Three identical small motors steer a drone's camera, and wires must pass through the middle of each. Design their shaft. Measure z from the back of the motor.

- **Bearings:** two, 8 × 12 × 3.5 mm, at z = 1.5 to 5 and 9 to 12.5. Inner rings slide on, with a 4 mm spacer between them.
- **Rear:** a slotted nut M8 × 0.5, from z = −0.5 to 1.5, clamps both inner rings. Their abutment may be 9 mm across at most.
- **Rotor:** hub bore 8.00 mm from z = 13.5 to 19.5, fixed to the shaft for good. The hub is die-cast aluminium A380, 17 mm across at its neck.
- **Wires:** a soft bundle that needs 5 mm and twists as the axis turns.

Worst load: 13 N across the axis, 83 mm in front of the front bearing. Torque 0.15 N m. Damp air. 60,000 a year.

The bending at the front bearing is 13 N × 83 mm = 1.08 N m. With 8 mm outside and a 5.5 mm bore the section modulus is 39 mm³, so the stress is 28 MPa. Stainless 303 carries that easily, doesn't rust in damp air and cuts freely. Every surface is round, so the shaft is turned from bar.

- The journal is 7.99 mm, so the inner rings slide on without force.
- A 9 mm shoulder from z = 12.5 to 13.5 stops the front ring on one side and the rotor's hub on the other. The nut pulls rings and spacer against it.
- The front end is 8.015 mm, an interference of 0.015 mm in the hub. That makes 180 MPa at the shaft's bore, and the fit holds about 2.4 N m. An interference of 0.04 mm would be too tight for the thin wall: the hub would press with about 125 MPa, which makes 480 MPa at the shaft's bore, and 303 yields at about 240 MPa. The hub would yield too. Shafts and hubs are measured and paired by size, which keeps the interference between 0.011 and 0.019 mm: at most 230 MPa at the bore, and at least 1.7 N m.
- The tail takes the nut's fine thread, which leaves more wall than a coarse one would.
- Both mouths flare to 6.3 mm, so the twisting wires meet no sharp edge.

The shaft is 19.8 mm long.

The part in CadQuery (millimetres):

```python
"""Hollow shaft."""

import cadquery as cq

SIDES = (1, -1)
G_BASE_END = 12.5
G_FLOOR = 13.5
G_END = 19.5
G_BORE = 5.5
G_BEARING = (8, 12, 3.5)
G_JOURNAL = G_BEARING[0] - 0.01
G_SHOULDER = 9
G_SHAFT_OUT = [(7.3, -0.5), (G_JOURNAL, -0.15), (G_JOURNAL, G_BASE_END), (G_SHOULDER, G_BASE_END), (G_SHOULDER, G_FLOOR),
               (G_BEARING[0] + 0.015, G_FLOOR), (G_BEARING[0] + 0.015, G_END - 0.6), (7.5, G_END - 0.2)]  # a light press fit spares the thin wall
G_MOUTHS = [[(G_BORE + 0.8, z), (G_BORE, z + 0.7 * s)] for (_, z), s in zip((G_SHAFT_OUT[0], G_SHAFT_OUT[-1]), SIDES)]  # flared for the wires


def turned(profile):
    """Revolves a profile of (diameter, height) about the Z axis."""
    return (
        cq.Workplane("XZ")
        .polyline([(d / 2, z) for d, z in profile])
        .close()
        .revolve(360, (0, 0, 0), (0, 1, 0))
    )


shaft = turned([*G_MOUTHS[0][::-1], *G_SHAFT_OUT, *G_MOUTHS[1]])

result = shaft
```
